- Closes the front of a worm gear case, carries the output shaft's front bearing and seals the shaft. Datum: the joint face on the shaft's axis, plus outward.
- Case: 112 bore, with four 5/16-18 tapped holes on a 95.25 square.
- Between the case's face and the datum: a 0.4 gasket and 0.1 of shim, 0.5 together. They seal the joint, and each unit gets the pack that gives its bearings their end play.
- Bearing cup: 50 outside, 9.53 wide, its back at −5.45.
- Shaft: 25.4 diameter. Two lip seals side by side, each 41.28 outside and 6.35 wide, must fit between the bearing and the outside.
- A sprocket hub may come as close as +20.
- Bearing load: up to 3,900 N across the axis and about 1,300 N outward.
- Oil inside, dust outside; up to 40 °C in the hall.
- Yearly need: 4,000.

Bearing and seals must share one centre with the case bore. I cast the cover in grey iron and turn the spigot, cup seat and seal bore in one chucking.

The spigot is 111.9, a 0.1 clearance in the case, and 6 long. It takes the 3,900 N across the axis, so the bolts only hold the outward push, about 325 N each. The cup sits in a hub that reaches 16 inward, with about 8 of iron round the cup at its thinnest end. A drafted groove between hub and spigot saves iron and keeps the sections even.

The plate is 9.5 thick, 137 across flats, with its corners cut. A low boss adds 1.2 in the middle. That gives the two seals their depth and still leaves a 2 thick lip for them to stop against. The bolt seats are spot-faced, because the plate's outer face stays as cast. With bolt heads the cover reaches about +16, clear of the sprocket.

CAD program (CadQuery, mm):

```python
"""Front cover."""

import math
import cadquery as cq

WHEEL_HUB = 28
BOLT_HOLE = 8.7
CUP_D = 50
CUP_SHOULDER_D = 43
OUT_PLAY = 0.08
OUT_BEARING = (25.4, 13.65, 14.26, 9.53, 15)  # 07100/07196: bore, mean width as fitted (sold as 13.5 +0.2), cone, cup, race angle
OUT_SEAL_D = 41.28
SEAL_STOP = 2
FRONT_GASKET = 0.4
SHIM = 0.1
FRONT_JOINT = FRONT_GASKET + SHIM
DEPTH = 124
DRAFT = 2
PAD = 1.5
BLEND = 3
OPENING_D = 112
SEAT_BOSS_D = 68
FRONT_FACE = DEPTH / 2 + PAD
FRONT_PLATE = (137, 25, 95.25)
COVER, COVER_R, COVER_BOSS_D, COVER_BOSS, SHAFT_HOLE = 9.5, 2, 76, 1.2, 32
SPIGOT = 6
SPIGOT_WALL = 7
SPOT_D = 19
SPOT = 0.4
FRONT_SPIGOT_D = OPENING_D - 0.1
LEAD_IN, POCKET_DRAFT, POCKET_FLOOR = 0.5, 15, -1
SPACER_LENGTH = 30.86
OUT_SHOULDER = WHEEL_HUB / 2 + SPACER_LENGTH
OUT_SEAT = OUT_SHOULDER + OUT_BEARING[1] + OUT_PLAY / 2
SEAT_MOUTH = OUT_SEAT - OUT_BEARING[3] - 1


def tan(degrees):
    return math.tan(math.radians(degrees))


def turned(corners):
    """A solid of revolution about z through corners (diameter, z)."""
    return (
        cq.Workplane("XZ")
        .polyline([(d / 2, z) for d, z in corners])
        .close()
        .revolve(360, (0, 0, 0), (0, 1, 0))
    )


def bore(corners):
    """The same, filled to the axis."""
    return turned([(0, corners[0][1]), *corners, (0, corners[-1][1])])


COVER_SEAT, COVER_HUB = OUT_SEAT - FRONT_FACE - FRONT_JOINT, SEAT_MOUTH - FRONT_FACE - FRONT_JOINT
OUT_SEAL_FLOOR = COVER + COVER_BOSS - SEAL_STOP
SPIGOT_BORE = OPENING_D - 2 * SPIGOT_WALL
COVER_GROOVE = [
    (SEAT_BOSS_D + 2 * COVER_HUB * tan(2 * DRAFT), COVER_HUB),
    (SEAT_BOSS_D, POCKET_FLOOR),
    (SPIGOT_BORE - 2 * SPIGOT * tan(POCKET_DRAFT), POCKET_FLOOR),
    (SPIGOT_BORE, -SPIGOT),
]
COVER_BORE = [
    (CUP_D + 2 * LEAD_IN, COVER_HUB),
    (CUP_D, COVER_HUB + LEAD_IN),
    (CUP_D, COVER_SEAT),
    (CUP_SHOULDER_D, COVER_SEAT),
    (OUT_SEAL_D, COVER_SEAT + 1.5),
    (OUT_SEAL_D, OUT_SEAL_FLOOR),
    (SHAFT_HOLE, OUT_SEAL_FLOOR),
    (SHAFT_HOLE, COVER + COVER_BOSS),
]


def spigot(d, length):
    """Corners of a locating spigot, from its tip to its cylindrical side."""
    return [(d - 2 * LEAD_IN, -length), (d, LEAD_IN - length)]


def cover_plate(plate):
    """An eight-sided plate, drafted, with rounded edges."""
    octagon = cq.Sketch().rect(plate[0], plate[0]).vertices().chamfer(plate[1])
    # the sloping corner edges and the top edges of the four corner flats
    return (
        cq.Workplane("XY")
        .placeSketch(octagon)
        .extrude(COVER, taper=2 * DRAFT)
        .edges("not(<Z or |X or |Y)")
        .fillet(COVER_R)
    )


def front_plate():
    boss = (
        cq.Workplane("XY", origin=(0, 0, COVER))
        .circle(COVER_BOSS_D / 2)
        .extrude(COVER_BOSS, taper=45)
    )
    return cover_plate(FRONT_PLATE).union(boss)


# hub and spigot, with the groove between them blended at its floor
hub = (
    turned([(0, COVER_HUB), *COVER_GROOVE, *spigot(FRONT_SPIGOT_D, SPIGOT), (FRONT_SPIGOT_D, 1), (0, 1)])
    .edges("%CIRCLE")
    .filter(lambda e: abs(e.Center().z - POCKET_FLOOR) < 0.01)
    .fillet(BLEND)
)

cover = front_plate().union(hub).cut(bore(COVER_BORE))

# four clearance holes, spot-faced
result = (
    cover.copyWorkplane(cq.Workplane("XY", origin=(0, 0, COVER)))
    .rarray(FRONT_PLATE[2], FRONT_PLATE[2], 2, 2)
    .cboreHole(BOLT_HOLE, SPOT_D, SPOT)
)
```
